Needed: 600 a year, two for each lift unit. They are the left front and left rear corners of its tower, facing each other 240 mm apart. Heights are from the post's lower end, which stands on a rail with an 8 mm slot.

- The tower's top is at 880 mm.
- On the right face, 40 mm square members end at 295, 440 and 860 mm. On the front post only, another ends at 295 mm on the face away from its partner. All have an M8 button screw and connector plate for an 8 mm slot, tightened with a 5 mm key along the screw's axis.
- Between the posts sit a panel, with M8 threads in its edges at 363 and 538 mm, and a rail with an M8 thread in its end at 860 mm. Their screws come from the far side of the post and must not stand proud.
- A sheet wall is fixed to the left face at several heights.
- A jam can pull a post upwards with 7 kN.

Every neighbour but the panel and the rail between the posts hangs on an 8 mm slot, so the post is 880 mm of 40 × 40 slotted profile, 6063-T6, sawn from anodised bar. The slot on the left face takes the wall's nuts at any height without drilling.

Through holes of 7 mm at 295, 440 and 860 mm let the key reach the screws of the members on the right face. One more at 295 mm, across the others, serves the front post's extra member.

At 363, 538 and 860 mm, 9 mm holes run towards the partner post. A 14 mm drill opens the slot's lips on the outer side, so the screw heads sink in. At 860 mm both kinds of hole cross, so the beam on the right must be tightened before the rail's screw goes in.

The lower end is tapped M8, 22 mm deep. At 20 N m that screw clamps with about 20 / (0.2 × 0.008) = 12.5 kN, more than the 7 kN pull, but with a button screw and plate the pull would go through the slot of the rail below, which has the same section and is too weak for it. Each of its lips hangs on a skin 1.6 mm thick and 3.9 mm wide. Over 40 mm of rail, at a yield of 200 MPa and with the lips kept from tilting, the two hold at most 4 × 200 × (40 × 1.6² / 4) / 3.9 = 5.3 kN, 1.7 kN too little. So an M8 × 45 cap screw comes up through the rail, with its head on the rail's core, and reaches 17 mm into the post's thread. The core hangs on four slanting webs, 1.7 mm thick and 5 mm long. Bent in the same way, they hold about 8 × 1.41 × 200 × (40 × 1.7² / 4) / 5 = 13 kN. The rail's designer is asked for a 9 mm hole right through under each of the two posts, with the lower slot opened there by a 14 mm drill. The screw crosses the key hole of the beam that ends on the rail at that place, so that beam must be tightened first. Turned half round, the same part serves front and rear.

The model, in FreeCAD:

```python
"""Left post."""

import FreeCAD as App
import Part
from FreeCAD import Vector

X, Y, Z = Vector(1, 0, 0), Vector(0, 1, 0), Vector(0, 0, 1)
TAP_DRILL = {3: 2.5, 4: 3.3, 5: 4.2, 6: 5, 8: 6.8, 10: 8.5}
CLEAR = {3: 3.4, 4: 4.5, 5: 5.5, 6: 6.6, 8: 9, 10: 11}  # ISO 273 medium
P, P_CORNER, P_SKIN, P_VOID = 40, 3, 1.6, 6.7
H = P / 2
SLOT, LIP, LIP_LAND, SLOT_ROOM, SLOT_FLOOR, CORE = 8.2, 4.5, 12.4, 20.2, 13.2, 7.8
KEY_HOLE, HEAD_HOLE, HEAD_DEPTH, END_THREAD = 7, 14, 8, 22  # two diameters, then two depths
HEIGHT, DECK_Z, MID_Z = 920, 355, 500
BULK_SCREWS = (403, 578)

length = HEIGHT - P
keys = [(X, DECK_Z - H - P), (Y, DECK_Z - H - P), (X, MID_Z - H - P), (X, HEIGHT - H - P)]
bolts = [(-Y, z - P) for z in (*BULK_SCREWS, HEIGHT - H)]

# 40 x 40
bar = Part.makeBox(P, P, length, Vector(-H, -H, 0))
bar = bar.makeFillet(P_CORNER, [e for e in bar.Edges if abs(e.Length - length) < 1e-6])

half = [(SLOT / 2, H), (SLOT / 2, H - LIP), (LIP_LAND / 2, H - LIP), (LIP_LAND / 2, H - P_SKIN), (SLOT_ROOM / 2, H - P_SKIN),
        (SLOT_ROOM / 2, CORE + (SLOT_ROOM - SLOT_FLOOR) / 2), (SLOT_FLOOR / 2, CORE)]
points = [Vector(-x, y, 0) for x, y in half] + [Vector(x, y, 0) for x, y in half[::-1]]
slot = Part.Face(Part.makePolygon(points + points[:1])).extrude(Z * length)
for turn in (0, 90, 180, 270):
    bar = bar.cut(slot.rotated(Vector(0, 0, 0), Z, turn))

void = H - P_SKIN - P_VOID
for x in (void, -void - P_VOID):
    for y in (void, -void - P_VOID):
        bar = bar.cut(Part.makeBox(P_VOID, P_VOID, length, Vector(x, y, 0)))

bar = bar.cut(Part.makeCylinder(TAP_DRILL[8] / 2, length))
bar = bar.cut(Part.makeCylinder(4, END_THREAD))  # M8

# (side, z) of holes for a hex key, and for a sunk M8 cross screw
for d, holes in ((KEY_HOLE, keys), (CLEAR[8], bolts)):
    for side, z in holes:
        bar = bar.cut(Part.makeCylinder(d / 2, 2 * P, Z * z - side * P, side))
for side, z in bolts:
    bar = bar.cut(Part.makeCylinder(HEAD_HOLE / 2, HEAD_DEPTH, Z * z + side * (H - HEAD_DEPTH), side))

result = bar.removeSplitter()
Part.show(result)
```
